Two sealed electronics cases ride in a drone's nose and need a base. Datum: aircraft centre line, y rearward, z up.

The base rests on a crossbeam whose flat top is at z 493, from y −223 to −167; beyond it the beam's edges round off, at 6 mm radius, to y −229 and −161. The beam has M4 threads at x ±111, y −205 and −185, and two screw heads 7.6 mm across that stand up at x ±10, y −195. Side rails leave 244 mm between them.

The cases stand side by side from x −86 to 86, y −252 to −188. They weigh 0.33 and 0.15 kg, give off 19 W together, and take M4 screws from below at x −76, 4, 30 and 74, y −246. Their plugs face forward and the cables drop down just ahead of y −256.

A soft seal for the cover above runs along the rear edge at y −167 and along both sides forward to y −275; it needs backing. Allow for 10 g shocks. We build 2,000 a year.

Flat support is all that is asked, so this is one plate cut from 3 mm 5052-H32 aluminium, with no bends, then painted. Aluminium also leads some of the 19 W into the beam.

It is 243 mm wide, which leaves 0.5 mm at each rail. Four 4.5 mm holes match the beam's threads and four more take the cases' screws. Two 10 mm holes clear the screw heads on the beam, so the plate lies flat.

The front edge follows the seal and the cables: it stops at y −256 in the middle, where the cables drop, and runs forward to −274.5 at both sides to back the seal. The cases' screws sit 23 mm ahead of the beam's flat top. At 10 g the cases weigh 0.48 x 98 = 47 N, little for a 3 mm plate with so short an overhang. An upward shock bends it more, as the plate then lifts off the beam and spans the 222 mm between its own screws: at most 47 x 222 / 4 = 2,610 N mm. Across the 10 mm holes 79 mm of width is left, 79 x 3² / 6 = 119 mm³, so the stress is 22 N/mm², far below the alloy's yield of about 160.

The model, in CadQuery:

```python
"""Computer shelf."""

import cadquery as cq

RAIL_IN = 122
RAIL_FRONT = -275
BEAM_H = 42
FRONT, REAR = -1, 1
ARM_Z = {FRONT: 472, REAR: 418}
BEAM_Y = {FRONT: -195, REAR: 342}
DECK_T = 3
SHELF_Z = ARM_Z[FRONT] + BEAM_H / 2
SHELF_SCREWS = [(x, y) for x in (-111, 111) for y in (-10, 10)]
MANIFOLD_SCREWS = [(-10, 0), (10, 0)]
COMPUTER_X = -36
RADIO_X = 52
MODULE_SCREWS = [(x, -246) for x in (COMPUTER_X - 40, COMPUTER_X + 40, RADIO_X - 22, RADIO_X + 22)]


def both_sides(half):
    """A whole outline from its right half."""
    return half + [(-x, y) for x, y in reversed(half)]


SHELF_REAR = -167
SHELF = both_sides([(100, -256), (108, RAIL_FRONT + 0.5), (RAIL_IN - 0.5, RAIL_FRONT + 0.5), (RAIL_IN - 0.5, SHELF_REAR)])
SHELF_CUT = [([(x, BEAM_Y[FRONT] + y) for x, y in SHELF_SCREWS] + MODULE_SCREWS, 4.5), ([(x, BEAM_Y[FRONT] + y) for x, y in MANIFOLD_SCREWS], 10)]
radius = 3

piece = (
    cq.Workplane("XY", origin=(0, 0, SHELF_Z))
    .polyline(SHELF)
    .close()
    .extrude(DECK_T)
    .edges("|Z")
    .fillet(radius)
)
for points, d in SHELF_CUT:
    piece = piece.faces(">Z").workplane(origin=(0, 0, 0)).pushPoints(points).hole(d)

result = piece
```
